A hand-operated vacuum valve has a long rotating sleeve between its bearing and its knob. Please enclose that sleeve with something that stands still, and steady its upper end.

Heights are from the outer face of the valve's bonnet, on the sleeve's axis. A fixed round boss, 40 mm in diameter, rises to 27; between 9 and 17.5 it is waisted to 38. The part has to be held there, and come off for service. The sleeve is 17 mm in diameter and runs on up to the knob, which is 73 mm across with its underside at 119. The knob lifts off once its own M6 set screw is loosened. Bonnet bolts, 8 mm across flats with heads 3.5 high, stand 41 mm from the axis; a spanner must reach them with your part in place.

A hand may lean on the knob with 50 N sideways. Dry room air. It is in full view, so it should look of a piece with the knob. 40 a year.

It is a round, lightly loaded part, so I turn it from 6061 bar and anodise it black. It starts 4 mm above the bonnet, just over the bolt heads, and ends 0.5 mm under the knob: 114.5 mm long.

A socket 40.1 mm wide and 23 mm deep slips over the boss. One M6 set screw, 10 mm up, enters the waist, so the housing can neither lift nor turn. For service the knob comes off first, and then one key frees the housing.

Above the socket the bore is 20 mm, clear of the sleeve. Only the last 15 mm close in to 17.2, and there they steady it when a hand leans on the knob.

Outside, the foot is 50 mm across, which leaves 11 mm to the bolt heads for an open spanner. From 26 mm up it swells to 73 to meet the knob. A 0.8 mm step at the rim makes an even shadow line, which hides the running gap.

The part in CadQuery (millimetres):

```python
"""Valve housing."""

import cadquery as cq

CUP_D = 40
CUP_TOP = 37
KNOB_Z = 14
KNOB_LONG = 135
KNOB_D = 73
KNOB_NECK = 50
KNOB_T, KNOB_SEAM, HOUSING_SCREW_Z = 20, 2, 10  # the black housing stands still, and the knob on its end turns


def make_valve_housing():
    """Its upper end steadies the drive sleeve.

    z = 0 is the housing's foot, 4 above the bonnet's outer face. CUP_TOP and KNOB_Z are
    counted from the bonnet's inner face, 10 below the outer one.
    """
    r, neck, seat, seam, end = KNOB_D / 2, KNOB_NECK / 2, CUP_D / 2 + 0.05, KNOB_LONG - KNOB_T - KNOB_SEAM, KNOB_LONG - KNOB_T - 0.5
    points = [
        (seat, 0.5), (seat + 0.5, 0), (neck, 0), (neck, 26), (r, 63), (r, seam), (r - 0.8, seam), (r - 0.8, end),
        (8.6, end), (8.6, end - 15), (10, end - 15), (10, CUP_TOP - KNOB_Z), (seat, CUP_TOP - KNOB_Z),
    ]
    profile = (
        cq.Sketch()
        .polygon(points + points[:1])
        .vertices(cq.selectors.NearestToPointSelector((neck, 26, 0)))
        .fillet(20)
        .reset()
        .vertices(cq.selectors.NearestToPointSelector((r, 63, 0)))
        .fillet(30)
        .reset()
    )
    housing = cq.Workplane("XZ").placeSketch(profile).revolve(360, (0, 0, 0), (0, 1, 0))
    screw_hole = cq.Workplane("XZ", origin=(0, 0, HOUSING_SCREW_Z)).circle(6 / 2).extrude(r)
    return housing.cut(screw_hole)


result = make_valve_housing()
```
